A toy puppy's head turns by hand on this piece, which is fixed to the body. 100,000 a year. Datum: the flat on the body; z up the neck's axis, y backward, in mm.

- Body: 2 thick, with a hole 13.8 wide at the top and 12.9 at the bottom. Four 2 mm screws stand 4 out of it on a 10 radius, at 10°, 90°, 170° and 270°.
- Head: bores of 15.5. It rests at z 5.55 on a ring 21 across; its floor's upper face is at z 9.85. A second bearing spans z 17.5 to 20.5 behind and about 15.7 to 22.3 in front.
- A 13 x 1.5 rubber ring in that bearing gives friction.
- Two ribs in the head, faces at x ±7.6 from 7.2 behind the axis, z 9 to 18, must end the turn at 20° each way.
- Four 0.8 mm wires pass up the middle and need an anchor at the top.
- Loads: 70 N sideways at z 76; 0.7 N m against the stops.

Bending at the root of the post sets its size. 70 N acting 70.5 mm higher gives 4.9 N m; a post of 15.2 mm with a bore of just over 10 mm has 271 mm³, hence 18 MPa. ABS yields at about 42 and moulds cheaply, though the flange and groove need two slides.

The cone runs from 31 mm at the foot, which surrounds the four screw bosses, to 23 mm, which leaves a flat wider than the head's 21 mm ring. A flange of 18.4 mm at z 10 keeps the head down.

On the flange stands the stop lug, 7 mm wide at its tip. Its flanks slope by 20°, so at the end of the turn they lie flat on the ribs. The groove for the rubber ring is 13 mm across and 2 mm wide. The spigot tapers to enter the body's hole. A small horn on the rim takes the wires' tie.

CAD program (CadQuery, mm):

```python
"""Collar. Black collar and hollow neck post; its z runs up the neck and its y points backward."""

import math
import cadquery as cq

WALL = 2
THIN_WALL = 1.6
DRAFT = 0.6
LEAD_IN = 0.3
PILOT = 1.7
BOSS = 4.1
NECK_LEAN = 12
COLLAR_FOOT, COLLAR_TOP, COLLAR_H = 31, 23, 5.5
COLLAR_SCREW, COLLAR_SCREW_TURNS, SPIGOT = 10, (10, 90, 170, 270), 13.6
POST, POST_BORE, POST_TOP = 15.2, 10, 22.2  # it bears in the head's floor and again at a shelf; 18 MPa with 70 N at the crown
NECK_FLANGE = 18.4
NECK_FLANGE_Y = 10
NECK_FLANGE_T = 2.2
NECK_SWING = 20
NECK_LUG_W = 7
NECK_LUG_R = 12.5
NECK_LUG_T = 2.8
O_RING_ID = 13
O_RING_Y = 19.9
O_RING_GROOVE = 2
WIRE_D = 0.8  # 30 AWG
HORN, HORN_Y = (3.2, 1.6, 3), 5.4  # on top of the neck post; the four wires are tied to it


def tan(degrees):
    return math.tan(math.radians(degrees))


def peg(d, tip, root):
    """A boss, pin or hole along z: d across at its tip, and wider by its draft toward its root."""
    high = abs(root - tip)
    return cq.Workplane(obj=cq.Solid.makeCone(d / 2, d / 2 + high * tan(DRAFT), high, cq.Vector(0, 0, tip), cq.Vector(0, 0, root - tip)))


def rib(long, wide, tip, root):
    """A rib or pocket along z: of this size at its tip, and wider by its draft toward its root."""
    grow = 2 * abs(root - tip) * tan(DRAFT)
    return (
        cq.Workplane("XY", origin=(0, 0, tip))
        .rect(long, wide)
        .workplane(offset=root - tip)
        .rect(long + grow, wide + grow)
        .loft(ruled=True)
    )


def pilot(mouth, end):
    """The hole for a tapping screw; it narrows by its draft."""
    return peg(PILOT - 2 * abs(end - mouth) * tan(DRAFT), end, mouth)


def at_screw(body, turn):
    return body.translate((COLLAR_SCREW, 0, 0)).rotate((0, 0, 0), (0, 0, 1), turn)


slope = (COLLAR_FOOT - COLLAR_TOP) / 2 / COLLAR_H
wall_run = THIN_WALL * math.hypot(1, slope)
flange_top = NECK_FLANGE_Y + NECK_FLANGE_T

hollow_foot, hollow_h = COLLAR_FOOT / 2 - wall_run, COLLAR_H - THIN_WALL
hollow = cq.Workplane(obj=cq.Solid.makeCone(hollow_foot, hollow_foot - hollow_h * slope, hollow_h))
for turn in COLLAR_SCREW_TURNS:  # each boss is tied to the spigot and the cone
    hollow = hollow.cut(at_screw(peg(BOSS, 0, COLLAR_H), turn))
    hollow = hollow.cut(at_screw(rib(3 * BOSS, BOSS - 1, 0, COLLAR_H), turn))

collar = (
    cq.Workplane(obj=cq.Solid.makeCone(COLLAR_FOOT / 2, COLLAR_TOP / 2, COLLAR_H))
    .edges(">Z")
    .fillet(0.6)
    .cut(hollow)
)

# spigot, and post with its flange and its groove
groove = (O_RING_Y - O_RING_GROOVE / 2, O_RING_Y + O_RING_GROOVE / 2)
post = (
    cq.Workplane("XZ")
    .polyline([
        (0, -WALL), (SPIGOT / 2 - WALL * tan(NECK_LEAN + 1), -WALL), (SPIGOT / 2, 0), (SPIGOT / 2 + 0.1, COLLAR_H - 1), (POST / 2, COLLAR_H - 1),
        (POST / 2, NECK_FLANGE_Y), (NECK_FLANGE / 2, NECK_FLANGE_Y), (NECK_FLANGE / 2, flange_top), (POST / 2, flange_top),
        (POST / 2, groove[0]), (O_RING_ID / 2, groove[0]), (O_RING_ID / 2, groove[1]), (POST / 2, groove[1]),
        (POST / 2, POST_TOP - LEAD_IN), (POST / 2 - LEAD_IN, POST_TOP), (0, POST_TOP),
    ])
    .close()
    .revolve(360, (0, 0, 0), (0, 1, 0))
)

# the lug's flanks meet the stops in the head squarely
root = NECK_LUG_W / 2 + (NECK_LUG_R - POST_BORE / 4) * tan(NECK_SWING)
lug = (
    cq.Workplane("XY", origin=(0, 0, flange_top))
    .polyline([(-root, POST_BORE / 4), (root, POST_BORE / 4), (NECK_LUG_W / 2, NECK_LUG_R), (-NECK_LUG_W / 2, NECK_LUG_R)])
    .close()
    .extrude(NECK_LUG_T)
)

horn = (
    cq.Workplane("XY", origin=(0, HORN_Y, POST_TOP))
    .rect(*HORN[:2])
    .extrude(HORN[2])
    .edges("|Z")
    .fillet(WIRE_D / 2)
)

collar = collar.union(post).union(lug).cut(peg(POST_BORE, POST_TOP, -WALL)).union(horn)
for turn in COLLAR_SCREW_TURNS:
    collar = collar.cut(at_screw(pilot(0, COLLAR_H - 0.95), turn))

result = collar
```
